A model helicopter's swashplate tilts up to 12 degrees on a brass ball, 16 mm in diameter and cut flat 5 mm above and below its centre, which slides on the 10 mm mast. The aluminium ring round the ball has the upper half of the socket in it, 16.08 mm in diameter; below the ball's centre it is bored 19.00 mm for a depth of 12 mm, so that the ball can be put in. Design the part that closes the socket from below. Sideways it takes up to 33 N, one servo's pull; lengthwise only the ball's friction on the mast, under 10 N. The ball must swivel freely without rattle, in oily dust. The yearly number is 500.

Since the lengthwise load is tiny, the part can be a thin ring pressed into the bore, with no thread or clip. It is turned from C360 brass, which cuts cleanly. Brass on a brass ball is no ideal pair, but the load is light and the joint is oily.

The outside is 19.03 mm, a press of 0.03 mm in the 19.00 mm bore, with a chamfered leading edge. It is 6 mm long and starts level with the ball's centre, so it meets the upper half of the socket there.

Inside, the socket is 16.08 mm like the half above. It follows the ball for 3.2 mm below the centre, where it has closed in to 14.75 mm. That catches the ball by 0.6 mm all round. Below that the bore runs straight, and at 12 degrees of tilt the mast still passes with about 1 mm to spare.

The 0.03 mm press cannot close the 0.08 mm of play on the ball. Press diameter and socket are cut in one holding, so they run true to each other.

The part in CadQuery (millimetres):

```python
"""Ball retainer."""

import math
import cadquery as cq

SWASH_BALL_D = 16


def socket_d(z):
    return 2 * math.sqrt(((SWASH_BALL_D + 0.08) / 2) ** 2 - z * z)


# The half section in XZ, revolved about Z
retainer = (
    cq.Workplane("XZ")
    .moveTo(socket_d(0) / 2, 0)
    .lineTo(18.6 / 2, 0)
    .lineTo(19.03 / 2, -0.4)
    .lineTo(19.03 / 2, -6)
    .lineTo(socket_d(3.2) / 2, -6)
    .lineTo(socket_d(3.2) / 2, -3.2)
    .threePointArc((socket_d(1.6) / 2, -1.6), (socket_d(0) / 2, 0))
    .close()
    .revolve(360, (0, 0, 0), (0, 1, 0))
)

result = retainer
```
